Design the middle pulley of a robot arm's shoulder drive. A 9 mm HTD 5M belt comes from a 15-tooth motor pinion, and a 15 mm belt of the same pitch, its middle 22.1 mm further along the axle, goes on to a 30-tooth wheel. Each stage must reduce 2:1; both belts are 200 mm long, and both centre distances 42 mm. The pulley turns freely on a fixed 10 mm axle, between a wall 37.4 mm beyond the middle of the first belt and a plate 11.2 mm on its other side. The wall meets it with a 12.7 mm boss, and the axle has a shoulder as wide 5 mm before the plate; the bearings' inner rings run between these two. A fixed bridge stands between the belts, 7.3 to 12.3 mm beyond the middle of the first, and comes within 21 mm of the axle's centre line. It passes on 2.5 N m, at which the belts pull 105 and 209 N. Ten a year, indoors.

2:1 from a 15-tooth pinion asks for 30 teeth, and 2:1 into a 30-tooth wheel asks for 15. I print both in one PETG piece, so the 2.5 N m needs no joint between them.

Two 10 x 19 x 5 bearings carry it. One fits inside the large wheel. The other cannot lie inside the small one: its tooth grooves go down to 18.3 mm diameter, less than the bearing's 19. So it sits in a 25 mm collar beyond the teeth, which puts the middles of both belts between those of the bearings.

The piece is printed large flange down, teeth upright. The wheel's second flange is a cone that widens as it rises, so it needs no support. The roof of the lower bearing seat, a flat ring 4 mm wide, does need it. The small teeth are 16.2 mm long for the 15 mm belt, and the 25 mm waist and collar stand 1.1 mm above them and guide it. A clear bore of 11 mm keeps the plastic off the axle.

The cone flange is 1.5 mm thick, of which the rim's straight land takes 0.3 mm. It runs 0.6 mm from the bridge, and still 0.4 mm from it when the pulley's 0.2 mm of end play is taken up. A land of 0.6 mm would leave only 0.1 mm there: printed parts that close can rub.

CAD program (FreeCAD, mm):

```python
"""First pulley. The first stage's wheel and the second's pinion; one bearing lies in the wheel, the other in a collar beyond the pinion.

The axle lies along y. The middle of the first belt is at y = -3.2; the second belt and the wall lie towards -y, the plate towards +y. The +y end is printed down."""

import math
import FreeCAD as App
import Part
from FreeCAD import Vector

LEAD_IN = 0.5
PRESS = 0.08  # a bearing in a printed seat, or on a printed journal
B6800 = (10, 19, 5)
PITCH = 5
PITCH_DEPTH = 0.57
GROOVE_R, GROOVE_H, GROOVE_FLANK = 1.6, 2.2, 6
FLANGE_OVER, FLANGE_T, CONE_T, CONE_LAND = 1.4, 1, 1.5, 0.3  # a thin land: the cone turns close beside the bridge
SMALL_TEETH = 15
WHEEL_TEETH = 30
STAGE_Y = ((2, -8.4), (-17.2, -33.4), (-35.4, -55.9))  # the teeth of each stage; the third is not on this pulley
WAIST_D = 25
COLLAR_L = 7


def polar(r, angle, centre):
    return centre + Vector(r * math.cos(math.radians(angle)), r * math.sin(math.radians(angle)), 0)


def slab(sketch, y):
    """A sketch in XY, stood across the axle and extruded over a falling span of y."""
    solid = sketch.extrude(Vector(0, 0, y[0] - y[1]))
    stand = App.Placement(Vector(0, y[0], 0), App.Rotation(Vector(1, 0, 0), 90))
    return solid.transformed(stand.toMatrix())


def toward(span, amount):
    return math.copysign(amount, span[1] - span[0])


def cylinder(d, span):
    """A cylinder round the axle, over a span of y."""
    return Part.makeCylinder(d / 2, abs(span[1] - span[0]), Vector(0, span[0], 0), Vector(0, toward(span, 1), 0))


def cone(d0, d1, span):
    """A cone round the axle, from one diameter to another over a span of y."""
    return Part.makeCone(d0 / 2, d1 / 2, abs(span[1] - span[0]), Vector(0, span[0], 0), Vector(0, toward(span, 1), 0))


def seat(d, span, lead=LEAD_IN):
    """A fitting bore, from its chamfered mouth to its floor."""
    neck = span[0] + toward(span, lead)
    return [cone(d + 2 * lead, d, (span[0], neck)), cylinder(d, (neck, span[1]))]


def bearing_seat(bearing, mouth, floor):
    """Grips the outer ring; the floor is relieved under the inner one."""
    relief = cylinder(ring_face(bearing)[1], (mouth, floor + toward((mouth, floor), LEAD_IN)))
    return seat(bearing[1] - PRESS, (mouth, floor)) + [relief]


def hull(start, r0, end, r1):
    """Two circles and their common tangents."""
    heading = math.degrees(math.atan2(end.y - start.y, end.x - start.x))
    spread = math.degrees(math.acos((r0 - r1) / start.distanceToPoint(end)))
    left, right = heading + spread, heading - spread
    outline = [
        Part.Arc(polar(r0, left, start), polar(-r0, heading, start), polar(r0, right, start)),
        Part.LineSegment(polar(r0, right, start), polar(r1, right, end)),
        Part.Arc(polar(r1, right, end), polar(r1, heading, end), polar(r1, left, end)),
        Part.LineSegment(polar(r1, left, end), polar(r0, left, start)),
    ]
    return Part.Face(Part.Wire([curve.toShape() for curve in outline]))


def ring_face(bearing):
    """Diameters up to which a shoulder touches the inner ring only, and from which the outer ring only."""
    d, outside, _ = bearing
    return d + 0.3 * (outside - d), outside - 0.3 * (outside - d)


def pitch_r(teeth):
    return teeth * PITCH / (2 * math.pi)


def tip_r(teeth):
    return pitch_r(teeth) - PITCH_DEPTH


def pulley_outline(teeth):
    """HTD 5M grooves, one of them on x: a round floor, and flanks that open."""
    floor = tip_r(teeth) - GROOVE_H + GROOVE_R
    groove = hull(Vector(floor, 0, 0), GROOVE_R, Vector(floor + GROOVE_H, 0, 0), GROOVE_R + GROOVE_H * math.sin(math.radians(GROOVE_FLANK)))
    rim = Part.Face(Part.Wire([Part.Circle(Vector(0, 0, 0), Vector(0, 0, 1), tip_r(teeth)).toShape()]))
    grooves = [groove.rotated(Vector(0, 0, 0), Vector(0, 0, 1), i * 360 / teeth) for i in range(teeth)]
    return rim.cut(grooves).Faces[0]


def flange_d(teeth):
    return 2 * (tip_r(teeth) + FLANGE_OVER)


FIRST_PULLEY_Y = (STAGE_Y[0][0] + FLANGE_T, STAGE_Y[1][1] - COLLAR_L)


def flanged_wheel(wheel_y):
    top = wheel_y[1] - CONE_T
    flange = cylinder(flange_d(WHEEL_TEETH), (wheel_y[0] + FLANGE_T, wheel_y[0]))
    return flange.multiFuse([
        slab(pulley_outline(WHEEL_TEETH), wheel_y),
        cone(2 * tip_r(WHEEL_TEETH), flange_d(WHEEL_TEETH), (wheel_y[1], top + CONE_LAND)),
        cylinder(flange_d(WHEEL_TEETH), (top + CONE_LAND, top)),
    ]).removeSplitter()


(start, end), pinion_y, tips = FIRST_PULLEY_Y, STAGE_Y[1], 2 * tip_r(SMALL_TEETH)
collar_y = pinion_y[1] - (WAIST_D - tips) / 2

pulley = flanged_wheel(STAGE_Y[0]).multiFuse([
    cylinder(WAIST_D, (STAGE_Y[0][1] - CONE_T, pinion_y[0])),
    slab(pulley_outline(SMALL_TEETH), pinion_y),
    cone(tips, WAIST_D, (pinion_y[1], collar_y)),
    cylinder(WAIST_D, (collar_y, end)),
]).removeSplitter()

bores = bearing_seat(B6800, start, start - B6800[2])
bores += bearing_seat(B6800, end, end + B6800[2])
bores.append(cylinder(B6800[0] + 1, FIRST_PULLEY_Y))

result = pulley.cut(bores).removeSplitter()
Part.show(result)
```
